- One of two low legs under a wheeled clinic machine; 600 a year.
- Datum: middle of the leg's length, x toward the patient.
- Casters: two turned steel bosses, 23.8 mm in diameter, are welded in from below at x = ±218 mm. Each takes an M10 stem.
- Cross member: a steel channel 130 mm wide and 20 mm high is welded square to the inner side, from x = -132 to -2 mm, flush above and below.
- Ends: each is closed by a welded steel plate, 26 x 49 x 1.5 mm, and shouldn't catch feet.
- Load: up to 200 N upward at a caster on the patient's side, whose wheel may touch the floor 30 mm further out than its stem.
- Wet floors and disinfectant. Overall length up to 550 mm.

The leg must be flush with a 20 mm channel and take 24 mm bosses, so a flat box tube, 50 x 20 x 2 mm, does it with sawing and drilling alone. Mild steel welds to its neighbours and is powder coated with them.

The worst bending is at the cross member's edge: 200 N x 250 mm = 50 N m. The tube's section modulus, with its rounded corners, is 1,700 mm³, which gives 29 N/mm², so strength isn't the limit.

Both ends are mitred at 45°, from 502 mm long below to 462 above. A shoe slides up the slope, and the cut face is 28 mm long, so the 26 mm plate leaves a ledge for the weld.

The 24 mm boss holes go through the lower wall only, so the top stays closed. A 4 mm hole in the middle of the underside vents the tube, which is otherwise welded shut.

CAD program (build123d, mm):

```python
"""Leg."""

from build123d import *

DOWN = (Align.CENTER, Align.CENTER, Align.MAX)
SIDES = (-1, 1)  # the end away from the patient, the end toward the patient
LEG_L = 502
LEG_W = 50
LEG_H = 20
LEG_R = 3
CASTER_X = 218
LEG_WALL = 2
VENT_D = 4
BOSS_D = 24

with BuildPart() as leg:
    with BuildSketch(Plane.YZ):
        RectangleRounded(LEG_W, LEG_H, LEG_R)
        RectangleRounded(LEG_W - 2 * LEG_WALL, LEG_H - 2 * LEG_WALL, LEG_R - LEG_WALL, mode=Mode.SUBTRACT)
    extrude(amount=LEG_L / 2, both=True)
    with BuildSketch(Plane.XZ):
        Trapezoid(LEG_L + 2, LEG_H + 2, 45)
    extrude(amount=LEG_W, both=True, mode=Mode.INTERSECT)
    with Locations(*[(s * CASTER_X, 0, 0) for s in SIDES]):
        Cylinder(BOSS_D / 2, LEG_H, align=DOWN, mode=Mode.SUBTRACT)
    Cylinder(VENT_D / 2, LEG_H, align=DOWN, mode=Mode.SUBTRACT)  # vents the welded tube

result = leg.part
```
